The stator of our 45.1 N m servo motor is a ring of twelve equal segments, each wound by itself before the ring is closed. Design the sheet from which one segment is stacked, 74 mm high.

From the motor's axis outward: the rotor is 96 mm in diameter and needs 1 mm of air. The frame's bore is 162 mm; it is aluminium, is shrunk over the closed ring with epoxy between them that cures at 130 °C, and presses the segments together, even when the frame is at 100 °C. Each tooth carries 31 turns in rows of up to ten along the tooth, at 1.7 mm pitch, with 0.5 mm film at each end of the row, and neighbouring coils must stay 2 mm apart. An insulator sits on each end of the stack, with a 2.9 mm peg 75 mm from the axis on the tooth's centre line.

A tooth carries 1.6 mWb at up to 200 Hz. Segments must line up by themselves. At 5,000 motors a year, sheets run into millions.

Millions of identical sheets mean a progressive die, which also stacks them into bonded packs. M400-50A at 0.5 mm keeps eddy losses moderate at 200 Hz, and 148 sheets make 74 mm.

The tooth is 16 mm wide: 1.6 mWb over 16 x 74 mm is 1.35 T, below saturation. Its winding length runs from 53 to 71 mm from the axis, because ten rows at 1.7 mm and two films of 0.5 mm need 18 mm. Corners in the slot have a 1 mm radius that the film can follow.

The bore is 98 mm for the 1 mm of air, and the shoes leave 4 mm between neighbours. The outside is 162.09 mm, so the frame grips the ring when cold. On this diameter aluminium outgrows steel by 0.0018 mm per kelvin, so 0.09 mm alone would be gone at about 70 °C. The epoxy fills the gap that is open at 130 °C, which makes the seat 0.2 mm tight at 20 °C and leaves 0.05 mm at 100 °C.

Each joint face lies on a 15° line. One has a tongue of 1.3 mm radius, the other a groove 0.02 mm larger in radius, so the segments find their places as the ring closes. A 3 mm hole takes the insulator's peg.

The part in build123d (millimetres):

```python
"""Stator lamination."""

from functools import cache
from math import cos, radians, sin
from build123d import *

STATOR_SEAT_D = 162
SHEET = 0.5
STATOR_SHRINK = 0.09  # steel to aluminium, without the epoxy
TEETH, STATOR_BORE, TOOTH_W, SHOE_BACK, SLOT_FLOOR, SLOT_MOUTH, SLOT_R = 12, 98, 16, 53, 71, 4, 1
TOOTH_STEP = 360 / TEETH
TONGUE_AT, TONGUE_R, TONGUE_PLAY = 77.3, 1.3, 0.02
PEG_AT = 75
PEG_HOLE = 3


def polar(r, angle):
    return r * cos(radians(angle)), r * sin(radians(angle))


@cache
def make_stator_lamination():
    """One tooth with its share of the yoke, along x. A tongue on one joint face enters the groove of the next segment."""
    half, outside = TOOTH_STEP / 2, (STATOR_SEAT_D + STATOR_SHRINK) / 2
    along, across = Vector(polar(1, half)), Vector(polar(1, half - 90))
    mouth = [along * r + across * SLOT_MOUTH / 2 for r in (STATOR_BORE / 2 - 2, (SHOE_BACK - SLOT_MOUTH / 2 * across.X) / along.X)]
    flank = [*mouth, Vector(SHOE_BACK, TOOTH_W / 2), Vector(SLOT_FLOOR, TOOTH_W / 2), along * SLOT_FLOOR / along.X, along * (outside + 5)]
    with BuildPart() as part:
        with BuildSketch():
            with BuildLine():
                FilletPolyline(*flank, *[(p.X, -p.Y) for p in reversed(flank)], radius=[0, 0, SLOT_R, SLOT_R, 0, 0, 0, 0, SLOT_R, SLOT_R, 0, 0], close=True)
            make_face()
            Circle(outside, mode=Mode.INTERSECT)
            Circle(STATOR_BORE / 2, mode=Mode.SUBTRACT)
            with Locations(polar(TONGUE_AT, half)):
                Circle(TONGUE_R)
            with Locations(polar(TONGUE_AT, -half)):
                Circle(TONGUE_R + TONGUE_PLAY, mode=Mode.SUBTRACT)
            with Locations((PEG_AT, 0)):
                Circle(PEG_HOLE / 2, mode=Mode.SUBTRACT)
        extrude(amount=SHEET)
    return part.part


result = make_stator_lamination()
```
